- The pivot on which a track frame hangs from the end of a suspension arm.
- All distances run outward from the arm's inner face. The arm is an 8 mm steel plate, its end rounded to a radius of 12 mm about the pin. It swings past the chassis side, which stands 1.5 mm behind its inner face.
- The frame's two plain bushes, bore 15 mm, lie from 17.5 to 26.5 mm and from 92.5 to 101.5 mm. Their flanges face outward from the frame at both ends.
- A shim ring, 15 x 21 mm and 0.5 to 1.5 mm thick, takes up the frame's end play at the arm's side.
- A body panel stands at 108 mm.
- The frame slides on from outside and must come off again for service.
- It swings about 10° each way. Worst load: about 2.3 kN across the pin, midway between the bushes, when the chair drops off a kerb.
- Mud and water. 480 a year.

Everything hangs on one side of the arm, so the pin is a cantilever. I turn it from S355 bar, which welds well, and weld it into the arm by a 14 mm spigot as long as the plate is thick. The weld at the spigot's end is ground flush, to clear the chassis side.

A 20 mm collar follows, to 16.5 mm. It squares the pin against the arm, gives the shim a shoulder and stiffens the root. From there a plain 14.95 mm journal runs through both bushes. The journal's most loaded section is at the collar: 2,300 × 43 mm on 328 mm³ makes about 300 MPa. That is under the 345 of S355 bar this thick, but not by much, so the drop test must prove it.

The spigot alone is too weak: at the arm's outer face 2,300 × 51.5 mm on its 269 mm³ makes 440 MPa. So a 3 mm fillet weld runs all round the collar's foot too. That weld has about 660 mm³ and bears 180 MPa, where a fillet weld in S355 may bear about 240. It reaches 13 mm from the pin's axis, past the arm's 12 mm end, so I ask the arm's designer for a round end of 14 mm in radius, blended into the arm's straight edges. Those edges must stay where they are: the rear arm's upper one passes the gear case by only 2 mm at full droop.

The panel leaves no room for a nut. An E-clip in a 12 mm groove holds the frame, with 0.2 mm of play, and the pin ends at 105.7 mm. A lead-in of 0.8 mm helps the bushes on. Arm and pin are zinc-plated together after welding.

The part in CadQuery (millimetres):

```python
"""Arm pin."""

import cadquery as cq

WALL_X = 220
TRACK_X, PLATE_GAP, PLATE_T = 285, 72, 5
INNER_X, OUTER_X = TRACK_X - PLATE_GAP / 2 - PLATE_T, TRACK_X + PLATE_GAP / 2
ARM_T = 8
ARM_PIN_D = 15
ARM_PIN_SPIGOT = 14
PIN_SHIM, CLIP_PLAY = 1, 0.2  # the shim is picked from 0.5 to 1.5 to leave this play
PIVOT_BUSH = (25, 28, 16.5, 35, 1.5)
PIN_BUSH = (15, 17, 9, 23, 1)
SIDE_T = 4
ARM_X = WALL_X + SIDE_T + PIVOT_BUSH[4]
E_CLIPS = {8: (16, 1), 9: (18.5, 1.1), 12: (23, 1.3)}  # DIN 6799, by groove: outside, thickness

PIN_COLLAR, PIN_CLIP = INNER_X - PIN_BUSH[4] - PIN_SHIM - ARM_X, OUTER_X + PLATE_T + PIN_BUSH[4] + CLIP_PLAY - ARM_X

lead = 0.8
width = E_CLIPS[12][1] + 0.05
d = ARM_PIN_D - 0.05
# A 3 mm fillet weld round the collar's foot carries the bending into the arm
result = (
    cq.Workplane("XY")
    .circle(ARM_PIN_SPIGOT / 2)
    .extrude(ARM_T)
    .faces(">Z")
    .workplane()
    .circle(20 / 2)
    .extrude(PIN_COLLAR - ARM_T)
    .faces(">Z")
    .workplane()
    .circle(d / 2)
    .extrude(PIN_CLIP - PIN_COLLAR)
    # an E-clip's groove, then a stub
    .faces(">Z")
    .workplane()
    .circle(12 / 2)
    .extrude(width)
    .faces(">Z")
    .workplane()
    .circle(d / 2)
    .extrude(4 - width)
    # a lead-in at both ends
    .faces("<Z or >Z")
    .edges()
    .chamfer(lead)
)
```
